A hand-worn radio module has two status lamps on its board and a window in its cover. This part brings the light up to the window. It must also stop the push-button from falling into the module when the cover is off.

Datum: z from the cloth under the module, y along the hand, everything on x = 0.

- Cover roof: z 16.5 to 18; in a 6 mm circle round the button's axis it is thicker, and its underside lies at z 16.2. Window: a round-ended slot 16 × 1.8 mm, centred at y 3.5.
- Lamps: on the board's top face, z 11.2, at y −3.6 and 2.6.
- Button: axis y −8.3; stem 2 mm diameter; collar 5.6 mm diameter, underside at z 15.0 at rest and 14.75 when pressed. It must never be held short of its full travel.
- A spherical finger dish round the button, 10 mm across and 0.9 mm deep, runs into the window's end.
- The button is fitted first, from inside. Ten a year.

Light and button retention meet within a few millimetres, so one clear piece does both. It is printed in clear resin, grown from the window face; ten a year pays for no mould.

A bar, 15.6 × 1.4 mm, fills the slot with 0.2 mm play and ends flush with the roof. Its end is cut to the same sphere as the finger dish, so a fingertip feels no step. Under the roof a flange, 16 × 4 mm and 0.8 mm thick, gives the bonding face. Two 1.8 mm legs run down over the lamps and stop 1.2 mm above the board.

A short web at the rear carries a ring, 4.4 mm across with a 2.6 mm hole. The button's stem fits into the hole; the 5.6 mm collar does not. The ring's top is at z 14.25, so 0.5 mm remains under the collar at full travel, and print tolerance does not block the switch.

CAD program (build123d, mm):

```python
"""Light pipe. A bar in the cover's window, with a flange under the roof, a leg down to each lamp, and a ring that keeps the button in the cover."""

from build123d import *

LOOP_T, HOOK_TAPE_T = 1.0, 0.5  # hook-and-loop tape
MATED = LOOP_T + HOOK_TAPE_T
FIT, LEAD_IN = 0.1, 0.3  # play a side between resin pieces and what they seat, and the chamfer that leads it in
SADDLE = MATED
WALL = 1.5
HUMP = [(23.5, 7.5), (14.5, 16.3), (10.5, 18)]  # x and z of the foot and top of the slope, and the edge of the crown
TOP = HUMP[-1][1]
FLOOR = SADDLE + 0.9
CELL_H = 7
PAD_T = 1.5
PAD_SQUEEZE = 0.5
BOARD_T = 0.8
BOARD_Z = FLOOR + CELL_H + PAD_T - PAD_SQUEEZE
BOARD_TOP = BOARD_Z + BOARD_T
KEY_TRAVEL = 0.25
BUTTON_Y = -8.3
BUTTON_PLAY = 0.2
DISH_D, DISH_DEPTH = 10, 0.9  # a fingertip's guard dish: the button stands 0.9 over its floor, and still 0.3 at the click if every tolerance lies low
BUTTON_ROOF = TOP - WALL - 0.3
BUTTON_COLLAR_D, BUTTON_COLLAR_T, BUTTON_STEM_D = 5.6, 0.8, 2
BUTTON_FLOAT = 0.4  # under the roof, so that no tolerance holds the switch down
WINDOW_Y, WINDOW_L, WINDOW_W, WINDOW_PLAY = 3.5, 16, 1.8, 0.2
PIPE_FLANGE_W, PIPE_FLANGE_T, PIPE_FOOT = 4, 0.8, 1.2  # the legs end so far above the board
KEEPER_D, KEEPER_GAP = 4.4, BUTTON_FLOAT + FIT  # the light pipe's ring under the button's collar, and the room left at full travel, so that no tolerance keeps the switch open
LAMPS_Y = (-3.6, 2.6)


def between(x=(-200, 200), y=(-200, 200), z=(-20, 300), mode=Mode.ADD):
    """A block between the given planes."""
    with Locations((sum(x) / 2, sum(y) / 2, sum(z) / 2)):
        return Box(x[1] - x[0], y[1] - y[0], z[1] - z[0], mode=mode)


def finger_dish():
    radius = (DISH_D**2 / 4 + DISH_DEPTH**2) / (2 * DISH_DEPTH)
    with Locations((0, BUTTON_Y, TOP - DISH_DEPTH + radius)):
        Sphere(radius, mode=Mode.SUBTRACT)


keeper = BUTTON_ROOF - BUTTON_FLOAT - BUTTON_COLLAR_T - KEY_TRAVEL - KEEPER_GAP
riser = BUTTON_Y + BUTTON_COLLAR_D / 2 + 2 * BUTTON_PLAY
with BuildPart() as pipe:
    with BuildSketch(Plane.XY.offset(TOP - WALL)):
        with Locations((0, WINDOW_Y)):
            SlotOverall(WINDOW_L - 2 * WINDOW_PLAY, WINDOW_W - 2 * WINDOW_PLAY, rotation=90)
    extrude(amount=WALL)
    chamfer(pipe.edges().group_by(Axis.Z)[-1], LEAD_IN)
    with BuildSketch(Plane.XY.offset(TOP - WALL)):
        with Locations((0, WINDOW_Y)):
            RectangleRounded(PIPE_FLANGE_W, WINDOW_L, 1)
    extrude(amount=-PIPE_FLANGE_T)
    with BuildSketch(Plane.XY.offset(TOP - WALL)):
        with Locations(*((0, y) for y in LAMPS_Y)):
            Circle(WINDOW_W / 2)
    extrude(amount=BOARD_TOP + PIPE_FOOT - TOP + WALL)
    between((-WINDOW_W / 2, WINDOW_W / 2), (riser, LAMPS_Y[0]), (keeper - PIPE_FLANGE_T, TOP - WALL))
    with BuildSketch(Plane.XY.offset(keeper)):
        with Locations((0, BUTTON_Y)):
            Circle(KEEPER_D / 2)
            Rectangle(WINDOW_W, riser - BUTTON_Y, align=(Align.CENTER, Align.MIN))
            Circle(BUTTON_STEM_D / 2 + BUTTON_PLAY + FIT, mode=Mode.SUBTRACT)
    extrude(amount=-PIPE_FLANGE_T)
    finger_dish()

result = pipe.part
```
